This rail closes the top of a printer's welded frame at the back, between corner tubes 1514 mm apart, with beams joining its front at 680 mm each side of the middle and uprights below at 680 mm left and 585 mm right. Measured from its middle and centre line, it takes on top two lift plates (7 mm holes at ±500 and ±630, 8 mm forward) and the back panel (5.5 mm holes at ±140 and ±420), on the front a motor mount (5.5 mm holes 9 mm above and below centre), and on the rear two M4 magnets (±130, 9 mm down) and an M12 x 1 hatch switch 70 mm long (200 right, 7 mm down), whose face stands 2 mm proud. Slings at 45° on the 520 kg machine squeeze the rail end to end with 2.5 kN; 150 are made a year.

Seven neighbours are screwed to three faces of one rail, so a square tube with flat sides suits it: S235, 40 x 40 x 3 mm, sawn to 1514 mm. The weakest section is at the switch, where about 357 mm² remain, and craning gives 2500 / 357 = 7 MPa.

The tube is closed once welded, so the screws go into blind rivet nuts: four M6 for the lift plates, six M5 for panel and motor mount, two M4 for the magnets. Their holes are 9, 7 and 6 mm, chamfered 0.5 mm for the nuts' heads so that plates lie flat.

The hatch switch passes right through the tube. The front wall is tapped M12 x 1, which sets how far its face stands out; the rear wall is drilled 12.5 mm, so the two walls needn't share a thread. The M6 holes are drilled after welding, when the frame has stopped moving.

The part in FreeCAD (millimetres):

```python
"""Top rear rail."""

import FreeCAD as App
import Part
from FreeCAD import Vector

WIDTH = 1600
SIDE = WIDTH / 2
T = 1.5
LEAD_IN = 0.5  # chamfer at the mouth of each seat
RIVET_NUTS = {4: (6, 9.2, 4.5, 4.7), 5: (7, 10.4, 5.5, 5.6), 6: (9, 11.8, 6.5, 7.2)}  # hole, length as set, length of thread, bore of the neck
TUBE, TUBE_WALL, TUBE_R = 40, 3, 4
FRAME_X, FRAME_Y, FRAME_TOP = SIDE - 2 * T, 678, 1358
TOP_MID = FRAME_TOP - TUBE / 2
TUBE_Y = FRAME_Y - TUBE / 2
INNER_X = FRAME_X - TUBE
BACK_SCREWS_TOP = (-420, -140, 140, 420)
MAGNET_X = 130
MAGNET_ZS = (125, 1329)
TOP_PLATE_SCREWS = ((500, 650), (630, 650))
Y_MOUNT_SCREWS = (1329, 1347)
SENSOR_D = 12
SENSOR_HOLE = 12.5
HATCH_SENSOR_X = 200
GUARD_SENSOR_Z = 1331
YP = Vector(0, 1, 0)
YN = Vector(0, -1, 0)
DOWN = Vector(0, 0, -1)
BOTH = (-1, 1)


def rivet_holes(shape, rows):
    """Countersunk holes for rivet nuts in a tube's wall."""
    for d, points, way in rows:
        r = RIVET_NUTS[d][0] / 2
        for point in points:
            shape = shape.cut(Part.makeCylinder(r, TUBE_WALL, point, way))
            shape = shape.cut(Part.makeCone(r + LEAD_IN, r, LEAD_IN, point, way))
    return shape


def rounded_bar(length, w, r):
    """A square bar along X, centred on the origin, with round long edges."""
    bar = Part.makeBox(length, w, w, Vector(-length / 2, -w / 2, -w / 2))
    return bar.makeFillet(r, [e for e in bar.Edges if e.BoundBox.XLength > length / 2])


def tube(length, w=TUBE, wall=TUBE_WALL, r=TUBE_R):
    return rounded_bar(length, w, r).cut(rounded_bar(length, w - 2 * wall, max(r - wall, 0.5)))


def guard_sensor_hole(shape, point):
    """Tapped M12 x 1 in the near wall of a tube, clear in the far one; the point lies midway between the two."""
    shape = shape.cut(Part.makeCylinder(SENSOR_D / 2, TUBE / 2, point, YN))
    return shape.cut(Part.makeCylinder(SENSOR_HOLE / 2, TUBE / 2, point, YP))


FRAME_NUTS = [  # the rivet nuts of the tube: thread, places, way in
    (6, [Vector(s * x, y - TUBE_Y, TUBE / 2) for s in BOTH for x, y in TOP_PLATE_SCREWS], DOWN),
    (4, [Vector(s * MAGNET_X, TUBE / 2, MAGNET_ZS[1] - TOP_MID) for s in BOTH], YN),
    (5, [Vector(x, 0, TUBE / 2) for x in BACK_SCREWS_TOP], DOWN),
    (5, [Vector(0, -TUBE / 2, z - TOP_MID) for z in Y_MOUNT_SCREWS], YP),
]
REAR_SENSOR_HOLE = Vector(HATCH_SENSOR_X, 0, GUARD_SENSOR_Z - TOP_MID)

rail = tube(2 * INNER_X)
rail = rivet_holes(rail, FRAME_NUTS)
rail = guard_sensor_hole(rail, REAR_SENSOR_HOLE)

result = rail
Part.show(result)
```
